Round the right front corner of a driverless truck, just above the floor, runs a bumper edge that takes knocks from pallets and shields the drive wheel. This piece is its upright face. It stands on a level pan, whose top is the datum for height, and against a 40 mm high beam behind it. With x to the rear and y to the right, the beam's outer edge runs along x = -294 and y = 597 with a 59 mm corner; the pan's edge runs along x = -303 and y = 606. The next bumper pieces end at y = 364 on the front and x = 312 on the side, and the corner slides off sideways for service. A safety scanner looks along the flank 78 mm above the pan. We need 100 a year.

Between the beam's edge and the pan's edge there are 9 mm. A 6 mm S355 flat bar fills six of them, lies flat on the beam and leaves a 3 mm ledge outside for a weld to the pan. It is 50 mm high: 10 above the beam, and 28 below the scan plane.

One bend makes the corner, so no seam lies where the knocks come. Its middle line has a radius of 62 mm, which stretches the outer skin by 3/62 = 4.8 %, little enough for cold bending. Both ends stop 2 mm short of the neighbouring pieces, so the corner can slide off without dragging on the side piece.

The part in CadQuery (millimetres):

```python
"""Right nose band."""

import cadquery as cq

PAN_T = 6
BAND_H = 50
BAND_R, BAND_NOSE, BAND_SEAMS = 62, -297, (310, 1187)
FRONT_SEAMS = (-512, 365)
RIGHT_NOSE_BAND = [(BAND_NOSE, FRONT_SEAMS[1] + 1), (BAND_NOSE, 600), (BAND_SEAMS[0], 600)]

(x, start), (_, y), (end, _) = RIGHT_NOSE_BAND
half = PAN_T / 2
outer = (x - half, y + half)
inner = (x + half, y - half)

result = (
    cq.Workplane("XY")
    .polyline([
        (outer[0], start),
        outer,
        (end, outer[1]),
        (end, inner[1]),
        inner,
        (inner[0], start),
    ])
    .close()
    .extrude(BAND_H)
    .edges(cq.selectors.NearestToPointSelector((*outer, BAND_H / 2)))
    .fillet(BAND_R + half)
    .edges(cq.selectors.NearestToPointSelector((*inner, BAND_H / 2)))
    .fillet(BAND_R - half)
)
```
